Inside a window operator, a gear wheel with an arm fixed to it swings on a pivot carried by another, longer arm. Design that pivot. Datum: the long arm's face on the wheel's side.
- Long arm: 3 mm hardened strip with an 8 mm hole. Beyond its far face only 1.3 mm is free.
- Wheel with its arm: 8.6 mm thick in all, bore 9.96 mm once assembled. Round the bore, its outer face has a raised ring, 15.6 mm inside and 0.9 mm high.
- A casting lies 11.9 mm from the datum on the wheel's side.
- The wheel must turn freely but not wobble; end play about 0.25 mm.
- Load: up to 2,400 N across the pivot, and about 690 N along it either way. The 690 N acts at the wheel's teeth, 15.6 mm from the pivot's axis, so it also tilts the wheel.
- Greased, 8,000 window cycles. 200,000 a year.

Room is short at both ends, so this is a shoulder rivet and not a screw with a nut. The 8 mm shank is headed over the long arm to 11 mm across and only 0.8 mm high, which keeps 0.5 mm free beyond it.

The shoulder is 9.88 mm across, 0.08 mm under the bore, and 8.85 mm long, so its length alone sets the 0.25 mm of end play. The head is 15 mm across and fits inside the wheel's raised ring, where it bears on the flat face round the bore. At 2.6 mm thick it ends 11.45 mm from the datum, just short of the casting.

C10C wire, cold headed and zinc plated, is soft enough to rivet. 2,400 N gives 48 MPa of shear in the shank and 28 MPa in the wheel's bore. Bending is far greater, since the pivot is held at one end only. 2,400 N at the middle of the shoulder, 4.4 mm from the arm, makes 10.6 N·m, and 690 N at the teeth makes 10.8 N·m. The two act mostly at right angles, so together they make about 15 N·m. The 8 mm shank alone would see 300 MPa, close to the yield point of cold-headed C10C. The shoulder's seat on the arm takes a share, but how large a share is not known. How the riveted joint stands up to this bending and the tilting side thrust needs a test.

The part in CadQuery (millimetres):

```python
"""Planet rivet."""

import cadquery as cq

ARM_T = 3.0
FIT = 0.08
RIVET_PLAY = 0.25
PRESS = 0.04  # the wheel's bore closes by this much when its hub is pressed into its arm
PLANET_T = 5.6
PLANET_BORE, RIVET_SHANK, RIVET_HEAD, RIVET_TAIL = 10.0, 8.0, (15.0, 2.6), (11.0, 0.8)


def shoulder_rivet(head, shoulder, length):
    """Head and shoulder of a rivet; the shoulder ends at z = 0, against the arm that it is set in."""
    d, h = head
    return (
        cq.Workplane("XY", origin=(0, 0, -length - h))
        .circle(d / 2)
        .extrude(h)
        .faces("<Z")
        .edges()
        .fillet(0.8)
        .faces(">Z")
        .workplane()
        .circle(shoulder / 2)
        .extrude(length)
    )


def peened(shank, tail):
    """A shank through an arm, and the head set on it."""
    d, h = tail
    return (
        cq.Workplane("XY", origin=(0, 0, ARM_T))
        .circle(d / 2)
        .extrude(h)
        .faces(">Z")
        .edges()
        .fillet(0.8 * h)
        .union(cq.Workplane("XY").circle(shank / 2).extrude(ARM_T))
    )


PLANET_RIVET = shoulder_rivet(RIVET_HEAD, PLANET_BORE - FIT - PRESS, PLANET_T + ARM_T + RIVET_PLAY)  # the hub's bore closes as it is pressed in

result = PLANET_RIVET.union(peened(RIVET_SHANK, RIVET_TAIL))
```
